An underwater vehicle changes its buoyancy by moving a piston between silty water, fresh or salt, and its dry hull.
- Cylinder: hard-anodised aluminium, 120 mm bore.
- End stops 186 mm apart: on the wet side a lip of 110 mm bore, on the dry side a flat head with a 66 mm opening. Stroke at least 120 mm.
- Drive: a 16 mm ball screw on the axis, dry side, ending in a 16 mm shoulder, chamfered 0.5 mm so that it bears on 15 mm, and an M12 stud 16 mm long. The screw does not turn.
- Water pressure 0.2 MPa; the drive can push with 5.4 kN against the lip.
- Speed 2.3 mm/s, many strokes a day.
- No leak into the hull, and no metal rubbing on the bore.
- Ten a year.

Silt is what ruins seals here, so the order along the piston matters: a wiper first, then an O-ring, a guide ring and a second O-ring. That fits in 56 mm and leaves 130 mm of stroke.

It is turned from 6061-T6 and hard anodised, the same metal as the cylinder. Seal lands, grooves and the screw's thread are cut in one chucking, so they share an axis.

- O-ring grooves: 110.7 mm root, 6.6 mm wide. A 5.33 mm cord is squeezed 13% and fills 73%, which suits a sliding seal.
- Guide groove: 117 mm root for a 1.5 mm band. The metal is 119.6 mm across, so it stays 0.2 mm off the bore.
- Wet face: 115 mm across inside its chamfer, enough to land on the 110 mm lip. A hollow of 96 mm, 24 deep, takes out 0.47 kg.
- The M12 thread is blind, so no water path follows the screw. Its shoulder presses with 85 MPa at 5.4 kN.

The part in CadQuery (millimetres):

```python
"""Piston."""

import cadquery as cq

PITCH = 1.75
POINT = 0.3  # length of a drill's point, in diameters
RUN_OUT = 3  # pitches drilled beyond a blind thread

SEAL_GROOVE = 6.6
ENGINE_BORE = 120
PISTON_LENGTH = 56
PISTON_D, PISTON_ROOT, PISTON_SEALS = ENGINE_BORE - 0.4, ENGINE_BORE - 2 * 4.65, (12, 43)  # glands for sliding rings, AS568-348: 13% squeeze, 73% fill
GUIDE_RING_Z, GUIDE_RING_WIDTH, GUIDE_RING_ROOT = 26, 10, ENGINE_BORE - 3
WIPER_Z, WIPER_WIDTH, WIPER_ROOT = 3, 5, ENGINE_BORE - 8  # its lip pushes silt ahead of the seals
BORE_D, BORE_DEPTH = 96, 24
CHAMFER = 0.5
PISTON_STUD = 16
THREAD_D, THREAD_DEPTH = 12, PISTON_STUD + 3
CORE_D = 10.3
CORE_DEPTH = THREAD_DEPTH + RUN_OUT * PITCH


def disc(d, z, height):
    return cq.Workplane("XY", origin=(0, 0, z)).circle(d / 2).extrude(height)


# body, with the wiper's seat and its retaining lip below
wiper_top = WIPER_Z + WIPER_WIDTH
piston = (
    disc(PISTON_D, wiper_top, PISTON_LENGTH - wiper_top)
    .faces("<Z or >Z").edges().chamfer(CHAMFER)
    .union(disc(WIPER_ROOT, WIPER_Z, WIPER_WIDTH))
    .union(disc(ENGINE_BORE - 4, 0, WIPER_Z))
)

# hollow underside
piston = piston.cut(disc(BORE_D, 0, BORE_DEPTH)).faces("<Z").edges().chamfer(CHAMFER)

# grooves for the seals and the guide ring
for z, width, root in [
    (PISTON_SEALS[0], SEAL_GROOVE, PISTON_ROOT),
    (GUIDE_RING_Z, GUIDE_RING_WIDTH, GUIDE_RING_ROOT),
    (PISTON_SEALS[1], SEAL_GROOVE, PISTON_ROOT),
]:
    groove = (
        cq.Workplane("XY", origin=(0, 0, z))
        .circle(PISTON_D / 2 + 1)
        .circle(root / 2)
        .extrude(width)
    )
    piston = piston.cut(groove)

# blind tapped hole for the stud
stud_hole = (
    cq.Workplane("XZ", origin=(0, 0, PISTON_LENGTH))
    .polyline([
        (0, 0),
        (THREAD_D / 2, 0),
        (THREAD_D / 2, -THREAD_DEPTH),
        (CORE_D / 2, -THREAD_DEPTH),
        (CORE_D / 2, -CORE_DEPTH),
        (0, -CORE_DEPTH - POINT * CORE_D),
    ])
    .close()
    .revolve(360, (0, 0, 0), (0, 1, 0))
)

result = piston.cut(stud_hole)
```
